Three motor wires, each 1.7 mm thick and side by side over 5.2 mm, run along the top of every quadcopter arm and need protection from broken propellers and branches. The arm's neck is at least 10.8 mm wide, and its top is flat over at least 10.2 mm, between 0.3 mm chamfers along its edges. On the front arms it is free from 16 to 68 mm from the motor's axis, on the rear arms from 16 to 86 mm, and one part should fit all four. No holes may be made in the neck, which is highly stressed. The propellers turn 20 mm above. The pilot should be able to see damaged wires. Outdoor use, 40,000 a year, at very low cost.

The section is the same all along, so an extruded channel sawn to length is the cheapest way to 40,000 covers. Polycarbonate is clear enough to show the wires and tough enough for a blade's hit.

With no holes allowed, the cover is taped down. It has two feet, each 1.6 mm wide. Across the feet it measures 10.4 mm and so stays within the neck, but on the front arms each foot reaches 0.1 mm over the chamfer. The other 1.5 mm lies on the flat, and the two feet together give about 140 mm² of tape. The channel inside is 7.2 mm wide at the bottom and 3.5 mm high, so the 5.2 mm row of wires lies loose and can arch a little. The sides lean inward to a 1 mm roof, 4.5 mm above the arm, so that branches slide off.

The front arm sets the length: 52 mm is free, and 47 mm leaves room for the wires to bend at each end.

The part in build123d (millimetres):

```python
"""Wire cover. It runs toward -x from its end nearer the motor, with its feet on z = 0, the arm's top.
That end lies 17.5 from the motor's axis on the front arms and 32 on the rear arms."""

from math import radians, sin, tan
from build123d import *

COVER_L, COVER_WALL, COVER_H, COVER_BASE, COVER_TOP = 47, 1, 4.5, 10.4, 7.6


def outline(points, radius=0):
    """A face through the points with its corners rounded; a third number is that corner's own radius."""
    if sum(a[0] * b[1] - b[0] * a[1] for a, b in zip(points, [*points[1:], points[0]])) < 0:
        points = points[::-1]
    corners, bends = [Vector(p[:2]) for p in points], []
    for k, p in enumerate(corners):
        back, on = (corners[k - 1] - p).normalized(), (corners[(k + 1) % len(corners)] - p).normalized()
        r, half = points[k][2] if len(points[k]) > 2 else radius, radians(back.get_angle(on)) / 2
        straight = not r or half > radians(89.9)
        bends.append([p] if straight else [p + back * (r / tan(half)), p + (back + on).normalized() * (r / sin(half) - r), p + on * (r / tan(half))])
    edges = []
    for bend, following in zip(bends, [*bends[1:], bends[0]]):
        edges += [Edge.make_three_point_arc(*bend)] if len(bend) == 3 else []
        edges.append(Edge.make_line(bend[-1], following[0]))
    return Face(Wire(edges))


def flipped(points):
    return [(-p[0], *p[1:]) for p in reversed(points)]


def across(x, face):
    """A shape drawn in (y, z), set up at x."""
    return Plane.YZ.offset(x) * face


def cover_profile():
    """A channel over the motor's three wires, on two taped feet."""
    base, top = COVER_BASE / 2, COVER_TOP / 2
    outside = [(base, 0), (base, 1), (top + 0.3, COVER_H - 0.9), (top - 0.6, COVER_H)]
    inside = [(top - 1, COVER_H - COVER_WALL), (top - 0.6, COVER_H - COVER_WALL - 0.4), (base - 1.6, 0)]
    return [*outside, *flipped(outside), *[(-x, z) for x, z in inside[::-1]], *inside]


with BuildPart() as part:
    extrude(across(0, outline(cover_profile())), -COVER_L)

result = part.part
```
